The electronics of a racing quadcopter stand on this deck, with bare solder joints close above it. It lies flat on a metal hub plate. Datum: hub centre, x to the tail, y to the right.

From below: M3 screws at (±28.5, 0); nut bodies 6.3 mm wide and 1.5 mm high at (±20.5, ±20.5) and (±3.6, ±3.6); a 16 mm strap lying across the hub at x = 0, out to y = ±20.

On top: boards with M3 holes on 30.5 and 20 mm squares, about x = 0 and x = 52; M3 posts at x = −37.5, −25, 25 and 78, y = ±12.5.

Side plates pass down at y = ±20 wherever x is beyond ±40. After a roll-over their feet press on the deck over the hub with up to 100 N. A crash adds 11 N from the boards. 200 a year.

Bare joints above a metal hub call for an insulator, and the loads are small, so the deck is routed from 3 mm phenolic laminate.

Screws for the posts and for the boards of both patterns are countersunk from below, because the deck must lie flat. A head takes 1.76 mm and leaves 1.24 mm; in a plain hole it would stand 1.76 mm proud and hold the deck off the hub. At the underside 0.7 mm parts the sinks of the two patterns. The 20 mm holes about x = 52 also take cable ties. About x = 0 the sinks would just break into the strap's window if its waist, at y = ±10, were 13.3 mm wide. Its sides therefore follow an arc of 4.25 mm radius round each hole's centre, which leaves 0.9 mm of edge and a waist of 11.5 mm. The strap curls up a little more to pass, and its designer is asked to draw it 11.2 mm wide there, not 13.

Two 4.2 mm holes take broaching nuts for the hub's screws. Holes of 7 mm clear the four outer nuts. One window across the middle clears the inner nuts and the strap, whose edges curl up in it.

Over the hub the deck is 57 mm wide, so the side plates' feet press straight through to metal. Fore and aft it narrows to 35 mm to pass between them. A small bulge each side, to y = 19.6, keeps 0.9 mm of edge round the rearmost board screws. The other windows save weight.

The part in CadQuery (millimetres):

```python
"""Deck."""

import math
import cadquery as cq

CORNERS = {"front right": (-1, 1), "rear right": (1, 1), "rear left": (1, -1), "front left": (-1, -1)}
SIDES = (-1, 1)
M3_CLEAR = 3.2
SINK_D = 6.72                       # ISO 10642 M3 head
PRESS_NUT_HOLE = 4.2
PLATE_T = 3
BOLT_PITCH = 41
DECK_SCREW_X = 28.5
STACK, SMALL_STACK, REAR_STACK_X = 30.5, 20, 52   # standard M3 board patterns
DECK_STANDOFF_X, DECK_STANDOFF_Y = (-37.5, -25, 25, 78), 12.5
NUT_RELIEF = 7
DECK_EDGE = 17.5
TAIL_FORK = [(73.5, 4, 3), (83.5, 10.5, 2), (83, DECK_EDGE, 2)]
DECK_HALF = [*TAIL_FORK, (71.5, DECK_EDGE, 2), (67.2, 20.5, 4), (63, DECK_EDGE, 2), (39, DECK_EDGE, 2.5), (39, 23.5, 2), (34, 28.5, 2),
             (-24, 28.5, 2), (-29, 23.5, 2), (-29, DECK_EDGE, 2), (-42, DECK_EDGE, 2), (-42, 10, 2), (-35, 5, 2)]
STRAP_WINDOW_QUARTER = [(9, 23.7, 1.5), (9, 18.5, 1.5), (7.5, 16.5, 2), (7.5, 13.6, 2), (4.4, 10, 4.25), (7.5, 6.4, 2)]   # the waist's arcs leave 0.9 round the small board's sinks
DECK_WINDOW_HALF = [(24, 6, 3), (19.3, 11.2, 2), (15.7, 9.7, 1.5), (15, 7, 1.5), (12, 4.5, 2)]
OCTAGON_AF = 16.5


def outline(corners):
    """A polygon through (x, y, radius), its corners rounded."""
    points = [(x, y) for x, y, _ in corners]
    shape = cq.Sketch().polygon(points + points[:1])
    for x, y, r in corners:
        shape = shape.reset().vertices(cq.selectors.NearestToPointSelector((x, y, 0))).fillet(r)
    return shape.reset()


def both_sides(half):
    """Corners of one side, and their mirror image across the x axis."""
    return half + [(x, -y, r) for x, y, r in reversed(half) if y]


def both_ends(half):
    """Corners of one end, and their mirror image across the y axis."""
    return half + [(-x, y, r) for x, y, r in reversed(half) if x]


def square(pitch, x=0):
    return [(x + sx * pitch / 2, sy * pitch / 2) for sx, sy in CORNERS.values()]


DECK_SCREWS = [(side * DECK_SCREW_X, 0) for side in SIDES]
DECK_POSTS = [(x, side * DECK_STANDOFF_Y) for x in DECK_STANDOFF_X for side in SIDES]
BOARD_SCREWS = square(STACK) + square(STACK, REAR_STACK_X)
SMALL_BOARD_SCREWS = square(SMALL_STACK) + square(SMALL_STACK, REAR_STACK_X)


def octagon(x):
    corner = OCTAGON_AF / 2 / math.cos(math.radians(22.5))
    return cq.Sketch().push([(x, 0)]).regularPolygon(corner, 8, 22.5).reset().vertices().fillet(2).reset()


deck_window = both_sides(DECK_WINDOW_HALF)
windows = (
    cq.Workplane("XY")
    .placeSketch(
        outline(both_sides(both_ends(STRAP_WINDOW_QUARTER[::-1]))),
        outline(deck_window),
        outline([(-x, -y, r) for x, y, r in deck_window]),
        octagon(REAR_STACK_X),
    )
    .extrude(PLATE_T)
)

# the lower face, its z pointing out of the plate
underside = cq.Workplane(cq.Plane(origin=(0, 0, 0), xDir=(1, 0, 0), normal=(0, 0, -1)))

deck = (
    cq.Workplane("XY")
    .placeSketch(outline(both_sides(DECK_HALF)))
    .extrude(PLATE_T)
    .cut(windows)
    .copyWorkplane(underside)
    .pushPoints(square(BOLT_PITCH))
    .hole(NUT_RELIEF)
    .pushPoints(DECK_SCREWS)
    .hole(PRESS_NUT_HOLE)
    .pushPoints(DECK_POSTS + BOARD_SCREWS + SMALL_BOARD_SCREWS)
    .cskHole(M3_CLEAR, SINK_D, 90)
)

result = deck
```
